Behind a rover's hull a flat bar, 4.76 mm thick, rocks 32° each way and keeps the hull level; alone it is limp fore and aft and too thin for a pivot, so it needs a backbone with the bearings in it, 25 a year. The pivot is a fixed 12 mm post with 27.6 mm between its shoulders, for two plain flanged bushes 12 × 14 × 7 mm whose flanges are 1 mm thick and 20 mm across. The bar has a 22 mm hole round the pivot, in which the front flange and the post's 20 mm shoulder meet. From the pivot's axis, the bar has holes for M4 screws at 30 and 100 mm to each side, with their heads toward the hull, and push rods at 167 mm, which need 40 mm kept free round them and pull with up to 114 N, of which 22 N acts fore and aft.

Square 6061 tube of 25.4 × 3.175 mm suits both jobs. Its depth and two 1 mm flanges make 27.4 mm, which leaves 0.2 mm of end play on the post. A 14 mm bore reamed through both walls in one pass lines up the bushes, and setting them at the two faces gives the bar the widest stance the post allows.

Fore and aft, 22 N at 167 mm bends the tube with 3.7 N m. At its weakest section, across the pivot's bore, that is about 4 MPa.

The tube is 220 mm long. It reaches 10 mm past the outer screws and stops 57 mm short of the rods. The front wall has 4.5 mm holes for the screws. Opposite each, the rear wall has a 12.5 mm hole, through which a socket reaches a nut inside. Screwing through both walls would need longer screws and could crush the tube. It is sawn, then drilled and reamed in a jig.

CAD program (CadQuery, mm):

```python
"""Bar spine."""

import cadquery as cq

SIDES = (-1, 1)  # right, left
CLEAR = {3: 3.4, 4: 4.5, 5: 5.5, 6.35: 6.8}
SMALL_EDGE = 0.3
PIVOT_BUSH = (12, 14, 7)
TUBE, TUBE_WALL = 25.4, 3.175
SPINE_HALF, SPINE_SCREWS, SOCKET_HOLE = 110, (30, 100), 12.5  # the stiffening tube behind the bar

TUBE_INSIDE, PIVOT_SEAT = TUBE - 2 * TUBE_WALL, PIVOT_BUSH[1]  # H7


def pivot_seat(tube):
    """The bore for two flanged bushes, along Y through a square tube."""
    bore = cq.Workplane("XZ").circle(PIVOT_SEAT / 2).extrude(TUBE, both=True)
    return tube.cut(bore).faces("<Y or >Y").edges("%CIRCLE").chamfer(SMALL_EDGE)


SPINE_HOLES = [(side * y, 0) for side in SIDES for y in SPINE_SCREWS]

spine = (
    cq.Workplane("YZ")
    .rect(TUBE, TUBE)
    .rect(TUBE_INSIDE, TUBE_INSIDE)
    .extrude(SPINE_HALF, both=True)
)
spine = pivot_seat(spine)
for d, way in ((CLEAR[4], 1), (SOCKET_HOLE, -1)):  # the nuts sit inside, reached from behind
    spine = spine.cut(cq.Workplane("XZ").pushPoints(SPINE_HOLES).circle(d / 2).extrude(-way * TUBE))

result = spine
```
